Between the flat top of a motor's rear shield, 58 mm wide and 39 mm long, and two cable connectors lies a plate that gives the O-rings on both sides a face to seal on. From the plate's middle, the connectors sit 14.5 mm to each side, with flanges 26 mm square, 16 mm passages for the leads and four M2.5 screws each on a 19.8 mm square; the O-rings lie within 24 mm diameter. The screws are 14 mm long, the connector and its washer use 6.45 mm of that, and at least 4 mm must enter the shield; 10,000 plates a year have to keep out spray. Leads at 320 V pass through the plate, so it must be bonded to the shield, which is earthed and has a bare metal top.

A flat plate with round holes is a stamping. I use 5052-H32, which punches cleanly and resists corrosion, and paint it, but with the underside masked. That face must lie bare on the shield's bare top to earth the plate; the screws pass through with play and can't be counted on for it.

The screws set the thickness. Of 14 mm, 6.45 is used above and 4 is wanted below, which leaves 3.55 mm at most. At 3 mm the plate is stiff under the O-rings, and 4.55 mm of thread enters the shield.

The two flanges together cover 55 × 26 mm. The plate is 59 × 30 mm and shows an even 2 mm border round them, with rounded corners; it overhangs the shield slightly at both sides.

The lead ways are 16 mm, like the passages above and below. Right under the plate, though, the shield's passage opens to 20 mm as a seat for the O-ring, and the plate's lower edge stands free there. The stampings are therefore tumbled before painting, so that no burr is left to chafe a lead. The eight screw holes are 2.9 mm, which gives 0.4 mm of play to line up with the threads. They keep 3.6 mm of metal to the plate's edge.

The model, in CadQuery:

```python
"""Connector plate."""

import cadquery as cq

PLATE_W, PLATE_L, PLATE_T = 59, 30, 3
SOCKET_X = 14.5
SOCKET_HOLES = 19.8
LEAD_WAY_D = 16
SOCKET_CLEAR = 2.9
SOCKET_SCREWS = [(side * SOCKET_X + sx * SOCKET_HOLES / 2, sy * SOCKET_HOLES / 2) for side in (-1, 1) for sx in (-1, 1) for sy in (-1, 1)]

plate = (
    cq.Workplane("XY")
    .box(PLATE_W, PLATE_L, PLATE_T, centered=(True, True, False))
    .edges("|Z")
    .fillet(1.5)
)
lead_ways = (
    cq.Workplane("XY")
    .pushPoints([(-SOCKET_X, 0), (SOCKET_X, 0)])
    .circle(LEAD_WAY_D / 2)
    .extrude(PLATE_T)
)
screw_holes = (
    cq.Workplane("XY")
    .pushPoints(SOCKET_SCREWS)
    .circle(SOCKET_CLEAR / 2)
    .extrude(PLATE_T)
)

result = plate.cut(lead_ways).cut(screw_holes)
```
